A drone's front arm has its motor leads in a channel that is open underneath, and this piece closes it. Measure from the motor's axis, at the arm's underside. A round pocket, 17.2 mm across and 2.8 mm deep, lies under the motor's 1.1 mm floor. From it the channel runs toward the pivot, 7.8 mm wide as far as 57 mm, narrowing to 4.6 mm at 64 mm and ending at 70.6 mm. The motor offers two M1.6 threads on an 11 mm circle, at ±45° on the side away from the pivot, and the arm has a pilot for a 1.4 mm tapping screw at 53 mm, 2.2 mm deep in the channel. When folded, another rotor's blades park about 2.5 mm below. Left and right arms both need one: 400,000 a year.

Along the channel nothing but the leads' weight loads this cover, so a 1.0 mm plate of ABS is enough, following the channel with 0.1 to 0.2 mm of play a side. I keep it symmetrical about the channel's middle line. One mould then serves both hands.

With blades parked about 2.5 mm below, screw heads shouldn't stand out. Each sits in a well. Two bosses, 2.8 mm high, reach the motor's floor, and the motor's own outer screws pass through them, so they hold cover and motor together. Their 1.6 mm wells leave 1.2 mm of plastic under the heads. The third boss, 2.2 mm high, takes the small tapping screw and keeps the long strip from hanging down. The piece is injection moulded, with all its bosses on one side and its wells on the other.

The model, in build123d:

```python
"""Front arm cover.

x runs along the channel's middle line from abreast of the arm's pivot, so the motor's axis is at x = 78.
z = 0 is the arm's underside, and the bosses rise from it into the arm.
"""

import math
from build123d import *

WALL = 1.1
THIN = 1.0  # inner mouldings and covers
DRAFT = 0.75
PLAY = 0.1  # a side, between mouldings that run or nest
WELL_D = 3.7
SMALL_CLEAR_D = 1.6
SMALL_WELL_D = 3.1
SMALL_WELL_DEEP = 1.2
FRONT_REACH = 78
ARM_OFFSET = 0.6
NECK_CHANNEL = [(7.4, 2.3), (14, 2.3), (20.6, 3.8)]  # (along, half width): it narrows where the bending is greatest
POD_BORE = 17
POD_FLOOR = (2.8, 3.9)
COVER_FROM = NECK_CHANNEL[0][0] + 2 * PLAY
COVER_SCREW = (25, 0)
MOTOR_PCD = 11
MOTOR_SCREW_CLEAR = 1.8


def lean(height, draft=DRAFT):
    return abs(height) * math.tan(math.radians(draft))


def polar(length, angle, across=0):
    """The point that far along the angle, and across to its left."""
    a = math.radians(angle)
    return (length * math.cos(a) - across * math.sin(a), length * math.sin(a) + across * math.cos(a))


def flipped(points, x=1, y=1):
    return [(x * p[0], y * p[1], *p[2:]) for p in points]


def posts(places, d, root, tip, mode=Mode.ADD, draft=DRAFT, plane=Plane.XY):
    """Round bosses or holes, d across at the tip and growing toward the root."""
    way = plane.z_dir * math.copysign(1, tip - root)
    with Locations(*[Plane(plane.from_local_coords((x, y, root)), z_dir=way).location for x, y in places]):
        foot = (Align.CENTER, Align.CENTER, Align.MIN)
        if draft:
            Cone(d / 2 + lean(root - tip, draft), d / 2, abs(tip - root), align=foot, mode=mode)
        else:
            Cylinder(d / 2, abs(tip - root), align=foot, mode=mode)


def pins(places, d, start, end, mode=Mode.ADD, plane=Plane.XY):
    posts(places, d, start, end, mode, 0, plane)


def holes(places, d, start, end, plane=Plane.XY):
    pins(places, d, start, end, Mode.SUBTRACT, plane)


def motor_screws(reach, hand, *angles):
    return [(reach + polar(MOTOR_PCD / 2, a)[0], hand * ARM_OFFSET + polar(MOTOR_PCD / 2, a)[1]) for a in angles]


reach = FRONT_REACH

wells = motor_screws(reach, 0, 45, 315)
with BuildPart() as cover:
    with BuildSketch():
        half = [(max(x, COVER_FROM), y - PLAY) for x, y in NECK_CHANNEL] + [(reach, NECK_CHANNEL[-1][1] - PLAY)]
        Polygon(*flipped(half, 1, -1), *half[::-1], align=None)
        with Locations((reach, 0)):
            Circle(POD_BORE / 2)
    extrude(amount=THIN)
    pins(wells, WELL_D + 2 * THIN - 0.2, 0, POD_FLOOR[0])
    pins([(COVER_SCREW[0], 0)], SMALL_WELL_D + 2 * THIN, 0, SMALL_WELL_DEEP + THIN)
    holes(wells, WELL_D - 0.2, 0, POD_FLOOR[0] - WALL - PLAY)
    holes(wells, MOTOR_SCREW_CLEAR, 0, POD_FLOOR[0])
    holes([(COVER_SCREW[0], 0)], SMALL_WELL_D, 0, SMALL_WELL_DEEP)
    holes([(COVER_SCREW[0], 0)], SMALL_CLEAR_D, 0, POD_FLOOR[0])

result = cover.part
```
